Foot for the steel leg of a folding table.

- Datum: the leg's sawn lower end, on its axis.
- Leg: round tube, 28.6 mm outside, 26.6 mm bore, open for 50 mm or more.
- The floor should be about 4 mm below the datum. The leg leans 1.5° sideways and 1.1° lengthwise, so the foot never stands quite flat.
- Folded, the leg's axis lies 16 mm inside the table's rim, and the foot must not stick out past it.
- Load: 922 N down, with 175 N sideways when someone pushes the table.
- It must not mark hall floors or slip on them, and must not pull off in soft ground.
- Fitted without glue after the leg is coated. Rain and frost.
- 200,000 a year, four to a table.

TPU grips the floor, does not scratch it and is tough enough to take the tube's edge. The foot is injection moulded in one piece.

A 4 mm sole, 29.5 mm across, covers the tube's rim and stays inside the 16 mm limit. Under the rim it is solid, so the 922 N passes straight through. Its lower edge has a 2 mm radius, because a leaning leg would otherwise stand on a sharp corner.

Above the sole a 16 mm plug holds the foot in the bore with three ring barbs. Their crests are 0.3 mm a side larger than the bore, and they slope gently on the way in and more steeply on the way out, so the foot goes in more easily than it comes off. The plug is hollow, with 2.2 to 2.5 mm left at the barbs' roots, which keeps the walls even and lets the barbs yield. They are soft enough to strip from the mould.

CAD program (FreeCAD, mm):

```python
"""Foot. Its ring barbs are squeezed into the leg's bore."""

from math import radians, tan
import FreeCAD as App
import Part
from FreeCAD import Vector

DRAFT = 1
LEG_D = 28.575
TUBE_T = 1
FOOT_D, FOOT_H, FOOT_R = 29.5, 4, 2
PLUG_L, PLUG_T, CORE_R = 16, 2.5, 1  # the plug's length, its wall and floor, and the radius in its hollow
BARBS, BARB_H, BARB_GRIP = 3, 0.6, 0.3  # on the feet

crest = LEG_D / 2 - TUBE_T + BARB_GRIP
root, step, floor = crest - BARB_H, PLUG_L / BARBS, PLUG_T - FOOT_H
barbs = [corner for k in range(BARBS) for corner in ((crest, step * k + 2 * BARB_H), (crest, step * (k + 0.5)), (root, step * (k + 1)))]
hollow = (root - PLUG_T, floor)


def circles_at(shape, z):
    return [e for e in shape.Edges if isinstance(e.Curve, Part.Circle) and abs(e.Curve.Center.z - z) < 1e-6]


corners = [(0, -FOOT_H), (FOOT_D / 2, -FOOT_H), (FOOT_D / 2, 0), (root, 0), *barbs,
           (hollow[0] + PLUG_L * tan(radians(DRAFT)), PLUG_L), hollow, (0, floor), (0, -FOOT_H)]
profile = Part.Face(Part.makePolygon([Vector(x, 0, z) for x, z in corners]))

result = profile.revolve(Vector(0, 0, 0), Vector(0, 0, 1), 360)
result = result.makeFillet(FOOT_R, circles_at(result, -FOOT_H))
result = result.makeFillet(CORE_R, circles_at(result, floor))
Part.show(result)
```
